Upper half of a quadcopter's folding arm; 400,000 a year. Datum: rotor axis, x away from the hinge, z from the ground, mm.

- Lower half joins at z 8.5. Its 1.4 screws reach z 12 at (−6.4, ±4.8) and z 11.3 at (−30.5, −1.2); its 1.0 pegs rise 1.5 at (−10.2, −5.3), (−37, 4.6).
- Motor: 7 x 20, along x at z 8.5, front at x −7.6, nose 2.5; pinion 4 across, x −6.15 to −4.15. Foam in the lower half lifts the can at x −9.8. It runs hot.
- Bush 2 x 3.5 x 2 from z 11.6, washer below; gear 11.9 across up to z 7.1, its 3.4 hub up to the washer at z 11.4; propeller from z 14.8.
- Hinge at (−50, −4): 5.9 pin; O-ring 6 x 1.2 under an 8.1 spigot ending at z 14.45; roof at 15.2. Stop faces at 116° (open) and −18° (folded).
- Clip-on guard, turned 4°: key 8.1 x 1.8, z 11 to 12.8, prongs catching at x −4.

Tip load 10 N down. Pod radius under 7.8.

This half locates the motor, the upper bush, the hinge and the guard, so one ABS moulding with 1 mm walls holds them all in register.

Its roof forms half a tube round the can with 0.1 mm of play. Small pips overlap the can by 0.03 mm; it crushes them, which takes the play up. The inner flank is scooped away beside the tube, and three 1 mm slots along that edge let heat out.

The bush sits in a six-sided seat, 3.43 mm across its flats. The flats grip, and the corners give room for the plastic to yield.

A closed socket with floor, roof and cheeks takes the guard's key and keeps bumps off the gear. The bush's boss is drawn out to x −4 for the prongs to catch.

At the hinge the knuckle rises to z 15, with an 8.6 mm well for O-ring and spigot and a 6.0 mm hole for the pin. Shoulders 8.6 mm from the pivot meet the stop faces. The pod's radius is 7.3 mm.

CAD program (build123d, mm):

```python
"""Arm B."""

import functools
import math
from build123d import *

WALL, DRAFT, RIB_DRAFT = 1.0, 1.0, 0.6
PILOT_D = 1.1
BOSS_D = 3.2
WELL_D = 3.2
TIP_ROOM = 0.6
SHORT_SCREW = 4
POD_SCREW = 9
PEG_D = 1.3
LEAD_IN = 0.3
KNUCKLE, KNUCKLE_R, SKEW = (-50, -4), 5.3, 4
ARM_MID, ARM_HALF, ARM_EDGE, ARM_DRAFT = 8.5, 5.5, 2.2, 2
ARM_BOTTOM, ARM_TOP = ARM_MID - ARM_HALF, ARM_MID + ARM_HALF
POD_R, BOW_START, BOW_R = 7.3, -27, 75
SHOULDER_R, STOP_ANGLE, FOLD = 8.6, 112, 90
HEEL_NUB, HEEL_NUB_D, HEEL_NUB_TOP = (-52.5, 3.6), 1.9, 12.2
SCOOP_FROM, SCOOP_TO, SCOOP_Y, SCOOP_R = -40, -13, 3.3, 4
ARM_SLOTS, ARM_SLOT_W = [(-28.3, 2.6), (-22.8, 4.6)], 1.0  # middle, length
POD_SCREWS, MID_SCREW, ARM_PEGS = [(-6.4, 4.8), (-6.4, -4.8)], (-30.5, -1.2), [(-10.2, -5.3), (-37, 4.6)]
RING_SEAT = 13.4
RING_WELL_D = 8.6
KNUCKLE_TOP = 15
PIN_D = 5.7
PIN_END = 4
PIN_PLAY = 0.05
MOTOR_D = 7
MOTOR_L = 20
MOTOR_NOSE_D = 2.5
MOTOR_FACE = -7.6
MOTOR_PLAY, CRUSH, PIP_D, PIP_X, PIP_ANGLES = 0.1, 0.03, 1, (-26.05, -19), (50, 140)  # the can crushes the pips, so the halves always shut
TUBE_R = MOTOR_D / 2 + MOTOR_PLAY + WALL  # the arm's two halves cradle the motor
MOTOR_PAD, MOTOR_PAD_X = (4, 5, 1.5), -9.8  # adhesive foam, squeezed by a third, lifts it into its saddle and keeps it from turning
UPPER_BUSH = (2, 3.5, 2)
BUSH_GRIP = 0.07
BUSH_LIP = 0.3
WASHER_Z = 11.4
WASHER_T = 0.2
COLLAR_TOP = 14.5
UPPER_BUSH_Z = WASHER_Z + WASHER_T
KEY_W = 8.2
KEY_Z = 10.95
KEY_R = 5.1
KEY_TOP, KEY_END, KEY_PLAY, KEY_TAPER, SHELF_END, CATCH_X = 12.85, 2, 0.05, 0.55, -3, -4
CATCH_Y = UPPER_BUSH[1] / 2 + WALL


def tan(degrees):
    return math.tan(math.radians(degrees))


def polar(radius, degrees, centre=(0, 0)):
    return centre[0] + radius * math.cos(math.radians(degrees)), centre[1] + radius * math.sin(math.radians(degrees))


def level(z):
    return Plane.XY.offset(z)


def post(d, root, tip, draft=DRAFT):
    """An upright boss or core pin: d across at its tip, and wider by the draft at its root."""
    way, high = math.copysign(1, tip - root), abs(tip - root)
    place = Plane((0, 0, root), x_dir=(1, 0, 0), z_dir=(0, 0, way))
    return Solid.make_cone(d / 2 + high * tan(draft), d / 2, high, place) if draft else Solid.make_cylinder(d / 2, high, place)


def lead_in(d, face, way):
    """The chamfer at the mouth of a bore that runs from that face up (way 1) or down (way -1)."""
    return post(d - 0.1, face, face + way * (LEAD_IN + 0.05), 45)


def rib(x0, x1, y0, y1, root, tip, draft=0.0):
    """An upright block, x0 to x1 by y0 to y1 at its tip, and wider by the draft at its root."""
    def ring(z, more):
        a, b, c, d = min(x0, x1) - more, max(x0, x1) + more, min(y0, y1) - more, max(y0, y1) + more
        return Wire.make_polygon([(a, c, z), (b, c, z), (b, d, z), (a, d, z)])
    if not draft:
        return Solid.extrude(Face(ring(root, 0)), (0, 0, tip - root))
    return Solid.make_loft([ring(root, abs(tip - root) * tan(draft)), ring(tip, 0)], ruled=True)


def arm_plan(inset=0.0):
    """The arm's bow, from the pod to the two shoulders beside the knuckle."""
    aside, radius = math.degrees(inset / (SHOULDER_R - inset)), POD_R - inset
    heel = polar(SHOULDER_R - 1.3 * inset, STOP_ANGLE + SKEW - aside, KNUCKLE)
    toe = polar(SHOULDER_R, FOLD - STOP_ANGLE + SKEW, KNUCKLE)
    bow = polar(BOW_R - inset, 102, (BOW_START, POD_R - BOW_R))
    with BuildSketch() as sketch:
        with BuildLine():
            pod = CenterArc((0, 0), radius, -93, 183)
            Line(pod @ 1, (BOW_START, radius))
            back = TangentArc((BOW_START, radius), bow, tangent=(-1, 0))
            TangentArc(bow, heel, tangent=back % 1)
            flank = (SCOOP_FROM + 2, (pod @ 0).Y + ((pod @ 0).X - SCOOP_FROM - 2) * tan(3))
            Polyline(heel, polar(inset, STOP_ANGLE + SKEW - 90, KNUCKLE), *([] if inset else [toe]), flank, pod @ 0)
        make_face()
    return sketch.sketch


@functools.cache
def scoop(more=0.0):
    """The hollow in the arm's inner side, which leaves half a tube round the motor, and an air way beside it."""
    with BuildPart() as cut:
        with BuildSketch(level(ARM_MID - 1)):
            with Locations(((SCOOP_FROM + SCOOP_TO) / 2, SCOOP_Y - 10)):
                RectangleRounded(SCOOP_TO - SCOOP_FROM + 2 * more, 20 + 2 * more, SCOOP_R + more)
        extrude(amount=ARM_HALF + 2, taper=-ARM_DRAFT)
        with BuildSketch(Plane.YZ.offset(SCOOP_FROM - 5)):
            with Locations((0, ARM_MID)):
                Circle(TUBE_R - more)
                Rectangle(POD_R, 2 * (TUBE_R - more), align=(Align.MIN, Align.CENTER))
        extrude(amount=-SCOOP_FROM, mode=Mode.SUBTRACT)
    return cut.part


@functools.cache
def arm_skin(inset=0.0, knuckle_top=ARM_TOP):
    """The upper half of an arm as a solid, or what lies so far inside it."""
    with BuildPart() as knuckle:
        with Locations(KNUCKLE):
            add(post(2 * (KNUCKLE_R - inset), ARM_MID, knuckle_top - inset))
        fillet(knuckle.edges().group_by(Axis.Z)[-1], 0.4)
    with BuildPart() as arm:
        extrude(arm_plan(inset).moved(Location((0, 0, ARM_MID))), ARM_HALF - inset, dir=(0, 0, 1), taper=ARM_DRAFT)
        fillet([e for e in arm.faces().sort_by(Axis.Z)[-1].edges() if e.length > SHOULDER_R + 1], ARM_EDGE - inset)
        add(scoop(inset), mode=Mode.SUBTRACT)
        add(knuckle.part)
    return arm.part


def guard_socket(more=0.0, top=KEY_TOP, mouth=POD_R + 2):
    """The tapering socket that the guard's key fills, grown by more."""
    return rib(-KEY_W / 2 - more, KEY_W / 2 + more, KEY_Z - more, top + more, mouth, CATCH_X, KEY_TAPER).moved(Location(Plane.YZ))


def guard_catch():
    """The boss of the upper bush, drawn out into a block that the guard's prongs click behind."""
    with BuildPart() as catch:
        with BuildSketch(level(KEY_Z - 0.15)):
            Circle(CATCH_Y)
            Polygon((0, CATCH_Y), (CATCH_X, CATCH_Y + 0.05), (CATCH_X, -CATCH_Y - 0.05), (0, -CATCH_Y), align=None)
        extrude(amount=ARM_TOP - KEY_Z - WALL / 2)
    return catch.part


def guard_window(mouth=POD_R + 2):
    """The socket on both sides of the catch, and its opening in the pod's shoulder."""
    opening = guard_socket(0, ARM_TOP + 1, mouth).cut(post(2 * KEY_R, ARM_MID, ARM_TOP + 2, 0), rib(CATCH_X - 1, 0, -KEY_W, KEY_W, 0, ARM_TOP + 2))
    return guard_socket(mouth=mouth).cut(guard_catch()).fuse(opening).moved(Location((0, 0, 0), SKEW))


def bush_seat(bush, mouth, way):
    """From its mouth up (way 1) or down (way -1). Six flats grip the bush and give into the corners between them; the crown gear keeps it on its shoulder."""
    _, outside, length = bush
    with BuildPart() as seat:
        with BuildSketch(level(mouth)):
            RegularPolygon((outside - BUSH_GRIP) / 2, 6, major_radius=False)
        extrude(amount=way * length)
        add(lead_in(outside, mouth, way))
        add(post(outside - 2 * BUSH_LIP, mouth, mouth + way * (length + 2 * WALL), 0))  # the shaft touches only its bushes
    return seat.part


def arm_half(knuckle_top, *more_inside):
    """What both halves share, drawn as the upper one."""
    with BuildPart() as fittings:
        add(rib(MOTOR_FACE + 0.05, MOTOR_FACE + 1.1, POD_SCREWS[1][1], POD_SCREWS[0][1], ARM_TOP, ARM_MID, RIB_DRAFT))
        with Locations(*POD_SCREWS):
            add(post(BOSS_D + 0.2, ARM_TOP, ARM_MID, RIB_DRAFT))
        with Locations(*ARM_PEGS):
            add(post(BOSS_D, ARM_TOP, ARM_MID, RIB_DRAFT))
        with Locations(MID_SCREW):
            add(post(WELL_D + 1.8, ARM_TOP, ARM_MID, RIB_DRAFT))
        with Locations((MOTOR_FACE - MOTOR_L - PIP_D / 2 - 0.2, MID_SCREW[1])):  # a tapering crush rib takes up the can's length
            add(post(PIP_D, ARM_TOP, ARM_MID, 4))
        for x in PIP_X:  # each pair of pips: one in the tube, one on a rib beside it
            cradle = Solid.make_cylinder(TUBE_R - WALL, 2 * WALL, Plane((x - WALL, 0, ARM_MID), z_dir=(1, 0, 0)))
            add(rib(x - PIP_D / 2 - 0.05, x + PIP_D / 2 + 0.05, WALL, SCOOP_Y + 0.8, ARM_TOP, ARM_MID + 1.9, RIB_DRAFT) - cradle)
            for y, z in (polar(MOTOR_D / 2 - CRUSH + PIP_D / 2, angle, (0, ARM_MID)) for angle in PIP_ANGLES):
                add(Solid.make_cylinder(PIP_D / 2, PIP_D, Plane((x - PIP_D / 2, y, z), z_dir=(1, 0, 0))))
    with BuildPart() as half:
        add(arm_skin(0, knuckle_top))
        add(arm_skin(WALL).cut(*fittings.solids(), *more_inside), mode=Mode.SUBTRACT)
        with BuildSketch(Plane.YZ.offset(MOTOR_FACE - 0.2)):
            with Locations((0, ARM_MID)):
                Circle(MOTOR_NOSE_D / 2 + 0.05)
        extrude(amount=1.5, mode=Mode.SUBTRACT)
        # cooling slots along the edge of the scoop
        with BuildSketch(level(ARM_MID + 1)):
            for x, length in ARM_SLOTS:
                with Locations((x, SCOOP_Y - 0.1 - ARM_SLOT_W / 2)):
                    SlotOverall(length, ARM_SLOT_W)
            SlotArc(Edge.make_circle(SCOOP_R - 0.1 - ARM_SLOT_W / 2, Plane((SCOOP_TO - SCOOP_R, SCOOP_Y - SCOOP_R, 0)), 20, 100), ARM_SLOT_W)
        extrude(amount=ARM_HALF, mode=Mode.SUBTRACT)
    return half.part


@functools.cache
def make_arm_b():
    """Upper half of the rear left and front right arms."""
    under = KEY_Z - WALL - 0.1
    with BuildPart() as fittings:
        # the guard's socket: two cheeks, a roof, and a floor between it and the gears
        with Locations(Location((0, 0, 0), SKEW)):
            add(rib(KEY_END, POD_R, -POD_R, POD_R, ARM_TOP, under))
            add(rib(SHELF_END, POD_R, 0.1 - KEY_W / 2, KEY_W / 2 - 0.1, KEY_Z + 0.5, under))
            add(rib(CATCH_X, POD_R, -KEY_W / 2 - LEAD_IN, KEY_W / 2 + LEAD_IN, ARM_TOP, KEY_TOP - KEY_PLAY))
            add(guard_catch())
        # the motor's saddle, which sets the depth of the mesh
        add(rib(MOTOR_PAD_X - WALL / 2, MOTOR_PAD_X + WALL / 2, -MOTOR_PAD[1] / 2, MOTOR_PAD[1] / 2, ARM_TOP, ARM_MID + 2.6, RIB_DRAFT))
        add(Solid.make_cylinder(MOTOR_D / 2, 2 * WALL, Plane((MOTOR_PAD_X - WALL, 0, ARM_MID), z_dir=(1, 0, 0))), mode=Mode.SUBTRACT)
        with Locations(KNUCKLE):
            add(post(2 * KNUCKLE_R - 1, ARM_TOP, RING_SEAT - WALL, 0))
    with BuildPart() as arm:
        add(arm_half(KNUCKLE_TOP, *fittings.solids()))
        add(post(2 * CATCH_Y, ARM_TOP - 0.2, COLLAR_TOP, 10))
        with BuildPart() as nub:
            with Locations(HEEL_NUB):
                add(post(HEEL_NUB_D, ARM_MID, HEEL_NUB_TOP))
            fillet(nub.edges().group_by(Axis.Z)[-1], 0.5)
        add(guard_window(), mode=Mode.SUBTRACT)
        add(bush_seat(UPPER_BUSH, UPPER_BUSH_Z, 1), mode=Mode.SUBTRACT)
        add(post(UPPER_BUSH[1] + 0.52, ARM_MID, UPPER_BUSH_Z, 0), mode=Mode.SUBTRACT)
        # the O-ring's well, which the chassis's spigot enters, and the pin's hole
        hole_d = PIN_D + 2 * (RING_SEAT - PIN_END) * tan(RIB_DRAFT) + 2 * PIN_PLAY
        with Locations(KNUCKLE):
            add([post(RING_WELL_D, KNUCKLE_TOP, RING_SEAT, 0), post(hole_d, RING_SEAT, ARM_MID, 0), lead_in(hole_d, RING_SEAT, -1)], mode=Mode.SUBTRACT)
        with Locations(*POD_SCREWS):
            add(post(PILOT_D, ARM_MID, ARM_BOTTOM + POD_SCREW + TIP_ROOM, 0), mode=Mode.SUBTRACT)
        with Locations(MID_SCREW):
            add(post(PILOT_D, ARM_MID, ARM_MID - WALL - 0.2 + SHORT_SCREW + TIP_ROOM, 0), mode=Mode.SUBTRACT)
        with Locations(*ARM_PEGS):
            add(post(PEG_D, ARM_MID, ARM_MID + 2, 0), mode=Mode.SUBTRACT)
    return arm.part


def ring(bore, outside, length):
    with BuildPart() as part:
        with BuildSketch():
            Circle(outside / 2)
            Circle(bore / 2, mode=Mode.SUBTRACT)
        extrude(amount=length)
    return part.part


result = make_arm_b()
```
